Two lever assemblies raise the load on our shelf-lifting robot, and each swings on a fixed shaft. I need that shaft, 2,000 a year.

Working from its middle: two seats bored 30.03 mm hold it, from 152 to 172 mm on each side. Each seat finds its own place on dowels, so nothing may clamp the seats endwise. Between them the levers' tube turns on two lined bushes of 30.06 mm bore, centred 137.5 mm out. The levers swing 51 degrees at each lift.

Each bush presses on the shaft with up to 9 kN, in a hard stop with the load raised. The shaft must not creep out endwise, and it has to slide in from one end at assembly. No grease will be added in service, and the air is dusty.

Lined bushes without grease want a hard, smooth journal, and the bores already ask for 30 mm. Ground, hardened shafting comes that way, so it only has to be cut, faced, chamfered and tapped.

Load and support lie close together. The bush is 24.5 mm from the middle of its seat, so the bending moment is 9 kN × 24.5 mm = 220 N m. On a 30 mm shaft that gives 83 MPa, which leaves a wide margin.

The shaft has one diameter throughout, so it slides through seats and bushes from either end. Each end has an M8 thread 16 mm deep for a cap, which stops it creeping out. The length is 344.4 mm, so each end stands 0.2 mm proud of its seat. The caps tighten against the shaft, and the seats stay free to settle on their dowels. Chamfers of 1 mm lead the ends into the bushes without cutting the lining.

The part in CadQuery (millimetres):

```python
"""Lever shaft."""

import cadquery as cq

PITCH = {3: 0.5, 4: 0.7, 5: 0.8, 6: 1, 8: 1.25, 10: 1.5}
LEAD_IN = 0.5
PIVOT_D = 30
PLATE_T = 20
END_PLAY = 0.2
JOURNAL = PLATE_T + END_PLAY  # the caps bear on the pin's ends, and leave each seat free to find its dowels
LEVER_HALF = 152


def hole_tool(d, depth):
    """A tapped hole's cutter, with its mouth at the origin."""
    r = d / 2
    drill_r, end = r - PITCH[d] / 2, depth + 2 * PITCH[d]
    points = [
        (0, 0.5),
        (r, 0.5),
        (r, -depth),
        (drill_r, -depth),
        (drill_r, -end),
        (0, -end - 0.6 * drill_r),
    ]
    return cq.Workplane("XZ").polyline(points).close().revolve(360, (0, 0), (0, 1))


d = PIVOT_D
half = LEVER_HALF + JOURNAL

hole = hole_tool(8, 16).translate((0, 0, half))

shaft = (
    cq.Workplane("XY")
    .cylinder(2 * half, d / 2)
    .edges("%CIRCLE")
    .chamfer(2 * LEAD_IN)
    .cut(hole)
    .cut(hole.mirror("XY"))
)

result = shaft
```
